The spinning input shaft of a mower's gearbox needs a shield between it and the driver. Everything is measured forward from the gearbox's front face, a round nose 108 mm in diameter with four M8 threads on an 84 mm circle, at 45°. The 34.9 mm shaft reaches 81 mm out, and the catch of the driveline's yoke locks 43 mm out. From 75 mm onward the driveline's joint needs 180 mm of free diameter. The shield must reach at least 50 mm past the shaft's end, and the driver's gloved hand must get to the catch from below. It is knocked by brush and boots, in sun and frost. Yearly need: 1,000.

Knocks that would dent sheet steel should spring back here, so the guard is a bell of HDPE, injection moulded with an even 4 mm wall.

It starts 120 mm across at the nose, widens to 194 mm by 68 mm out, which gives the joint its 180 mm inside, and ends at 210 mm. The depth of 156 mm covers the shaft's end by 75 mm. Every stretch widens towards the mouth, so the core draws straight out.

A window about 104 mm wide and 108 mm long, with rounded corners, opens the underside from 29 to 136 mm out. It takes a gloved hand and spans the catch. It needs one side slide in the mould. Left open while the shaft spins, the window would let a hand or sleeve be caught, so the mower must not run or be sold without a lid over it.

The lid is a piece of its own, asked of its designer: 3 mm HDPE, curved to the bell with 0.5 mm of play, from 18 to 147 mm out and 95° round, which overlaps the window by 10 mm all round. Its front and rear edges run on round the bell as hoops 10 mm wide, so it turns on the guard and stays tied to it. It slips on from behind before the guard is bolted to the gearbox.

On one side the front hoop widens to 30 mm for the latch, a springy tongue 30 mm long and 14 mm wide with a 7.5 mm peg. The peg snaps into an 8 mm hole in the bell's side, 136 mm out, and only a screwdriver lifts it. Half a turn, with the latch passing over the top, brings the lid above the shaft, where a second hole opposite holds it open. Both holes are drilled in one stroke after moulding.

Shut, the lid clears the mower's hood by only about 8 mm, so it turns round the bell instead of swinging down. It must be open before the gearbox is let down 20 mm to change belts, which brings the bell about 14 mm nearer the hood. The hoops then still clear the hood by about 3 mm.

The floor has a 56 mm hole for the shaft and four 9 mm bolt holes. Wide washers should spread the bolts' load on the soft plastic.

CAD program (OpenSCAD, mm):

```openscad
// Input guard.

$fn = 96;
eps = 0.01;

CLEAR_8 = 9;  // clearance hole

GUARD_LINE = [[60, 0], [62, 25], [97, 68], [99, 112], [103, 118], [105, 156]];
GUARD_WALL = 4;
GUARD_BOLT = 42;
GUARD_WINDOW = [100, 104, 82];  // wide, long, its middle from the base
GUARD_LATCH = [8, 136];  // holes for the lid's latch: diameter, from the base

depth = GUARD_LINE[len(GUARD_LINE) - 1][1];

// Arc of radius r that rounds the corner p between a and b
function fillet(a, p, b, r) =
    let (
        u = (a - p) / norm(a - p),
        v = (b - p) / norm(b - p),
        half = acos(u * v) / 2,
        centre = p + (u + v) / norm(u + v) * r / sin(half),
        from = p + u * r / tan(half) - centre,
        start = atan2(from[1], from[0]),
        sweep = (180 - 2 * half) * sign(cross(p - a, b - p)),
        steps = ceil(abs(sweep) / 12)
    )
    [for (i = [0:steps])
        centre + r * [cos(start + sweep * i / steps), sin(start + sweep * i / steps)]];

// Half the section of the guard's outside, or with its wall of the room in it.
module guard_half(wall = 0) {
    top = depth + (wall > 0 ? eps : 0);
    last = len(GUARD_LINE);
    points = [
        [0, wall],
        [GUARD_LINE[0][0] - wall, wall],
        for (i = [1:last - 1])
            [GUARD_LINE[i][0] - wall, i < last - 1 ? GUARD_LINE[i][1] + wall / 3 : top],
        [0, top]
    ];
    polygon([
        points[0],
        for (i = [1:last - 1])
            each fillet(points[i - 1], points[i], points[i + 1], 6 - wall),
        points[last],
        points[last + 1]
    ]);
}

module guard_body() {
    rotate_extrude($fn = 144)
        difference() {
            guard_half();
            guard_half(GUARD_WALL);
        }
}

module guard_window() {
    corner = 28;
    long = 120;
    translate([0, -30, GUARD_WINDOW[2]])
        rotate([90, 0, 0])
            hull()
                for (x = [-1, 1], y = [-1, 1])
                    translate([x * (GUARD_WINDOW[0] / 2 - corner), y * (GUARD_WINDOW[1] / 2 - corner), 0])
                        cylinder(h = long, r1 = corner, r2 = corner + long * tan(2));
}

module holes() {
    translate([0, 0, -eps])
        linear_extrude(GUARD_WALL + 2 * eps) {
            circle(r = 28);
            for (k = [0:3])
                rotate(45 + 90 * k)
                    translate([GUARD_BOLT, 0])
                        circle(d = CLEAR_8);
        }
}

// Drilled right across: the latch holds the window's lid shut in one hole and open in the other
module latch_holes() {
    translate([0, 0, GUARD_LATCH[1]])
        rotate([0, 90, 0])
            cylinder(h = 2 * GUARD_LINE[len(GUARD_LINE) - 1][0], d = GUARD_LATCH[0], center = true);
}

module guard() {
    difference() {
        guard_body();
        guard_window();
        holes();
        latch_holes();
    }
}

guard();
```
